- Marks the reading on two engraved degree scales of a tilting vise: two per vise, 3,000 a year.
- Datum: the lowest point of each scale's edge. The edges are arcs of 77 mm and 43 mm radius, and the degree marks run inward from them, 1.3 mm and 0.75 mm apart.
- The scale turns; this part stays on a cast-iron face just below it. The face is flat, and leans 1.5° from the scale's plane.
- Room on the face: 13 mm down from the datum and 39 mm wide, centred on it. At the 77 mm scale a clamp screw's hole lies on either side of this room and must stay open to the key. The iron may be drilled.
- It must be fixed only after the axis has been set to zero, and must then stay put.
- No load but wiping and stray chips. Coolant wets it daily.

With marks 0.75 mm apart, the reading needs a sharp tip close to the scale. I give the tip an angle of about 84°, stout enough not to bend when wiped, and let it stop 0.6 mm short of the moving edge.

Brass strip, 0.8 mm thick, doesn't rust in coolant and cuts cleanly. The body is a bar 26 × 7 mm with round ends, and the tip rises 3.5 mm above it. With the gap, that takes 11.1 of the 13 mm of height.

Two 2.2 mm holes, 19 mm apart, take 2 mm drive rivets. With the axis at zero, the pointer is held in place, the iron is drilled through it and the rivets are driven, so it can't turn afterwards. Each hole keeps 2.4 mm of brass around it, three times the thickness, so the strip doesn't tear or bulge. The part is flat and symmetrical, so one shape serves both scales.

The part in FreeCAD (millimetres):

```python
"""Pointer. The origin is the middle of the bar's back, 7.6 mm below the datum; y points up to the scale, z out of the iron."""

import FreeCAD as App
import Part
from FreeCAD import Vector

POINTER_L = 26
POINTER_W = 7
POINTER_T = 0.8
POINTER_TIP = 7
POINTER_SLOPE = 0.9
RIVET_X = 9.5
RIVET_D = 2
SIDES = (-1, 1)
FLAT_RIVETS = [(s * RIVET_X, 0) for s in SIDES]

tip_wire = Part.makePolygon([
    Vector(-POINTER_TIP * POINTER_SLOPE, 0, 0),
    Vector(POINTER_TIP * POINTER_SLOPE, 0, 0),
    Vector(0, POINTER_TIP, 0),
    Vector(-POINTER_TIP * POINTER_SLOPE, 0, 0),
])
tip = Part.Face(tip_wire).extrude(Vector(0, 0, POINTER_T))

r = POINTER_W / 2
x = POINTER_L / 2 - r
bar_wire = Part.Wire([
    Part.LineSegment(Vector(-x, -r, 0), Vector(x, -r, 0)).toShape(),
    Part.Arc(Vector(x, -r, 0), Vector(x + r, 0, 0), Vector(x, r, 0)).toShape(),
    Part.LineSegment(Vector(x, r, 0), Vector(-x, r, 0)).toShape(),
    Part.Arc(Vector(-x, r, 0), Vector(-x - r, 0, 0), Vector(-x, -r, 0)).toShape(),
])
bar = Part.Face(bar_wire).extrude(Vector(0, 0, POINTER_T))

pointer = bar.fuse(tip).removeSplitter()
for px, py in FLAT_RIVETS:
    hole = Part.makeCylinder((RIVET_D + 0.2) / 2, POINTER_T + 2, Vector(px, py, -1))
    pointer = pointer.cut(hole)

result = pointer
Part.show(result)
```
